A thin plastic filling hatch on a drone's petal hopper, 142 mm wide and 136 mm high, needs a facing on its outside for a turning catch to rub on. Measured up from the hatch's lower edge, a cloth hinge tape covers the first 17 mm; the catch pivots at 151 mm on the centre line, reaches 27 mm and slides on a surround 0.5 mm proud of the wall; a small finger tab is stuck on 67 mm to one side at 68 mm; and a handle's feet stand at 105 mm, reaching 16 mm either side of the middle. It is opened by hand outdoors at every filling, and 120 are needed a year.

The catch should slide from the surround onto the hatch without a step, so the facing is 0.5 mm thick, like the surround. ABS sheet glues well to a plastic hatch and is cut flat.

It is an arch, open at the bottom. The outside follows the hatch's edges, and the legs start at 17.5 mm, just above the hinge tape. The band is 17 mm wide. Across the top it covers 119 to 136 mm, and the catch's tip reaches down to 124 mm at most, so it always lands on the facing. The side bands give the finger tab a flat seat.

The inside is 108 mm wide and open up to 119 mm, so the handle's feet stand on the bare hatch, clear of the band.

The part in CadQuery (millimetres):

```python
"""Hatch border."""

import cadquery as cq

HATCH_W = 142
HATCH_H = 136
HATCH_GAP = 0.5
BORDER_W = 17
TAPE_T = 0.5

opening = (
    cq.Workplane("XY")
    .box(HATCH_W - 2 * BORDER_W, HATCH_H - BORDER_W, TAPE_T, centered=(True, False, False))
    .edges("|Z")
    .fillet(2)
)

border = (
    cq.Workplane("XY", origin=(0, BORDER_W + HATCH_GAP, 0))
    .box(HATCH_W, HATCH_H - BORDER_W - HATCH_GAP, TAPE_T, centered=(True, False, False))
    .edges("|Z")
    .fillet(2)
    .cut(opening)
)

result = border
```
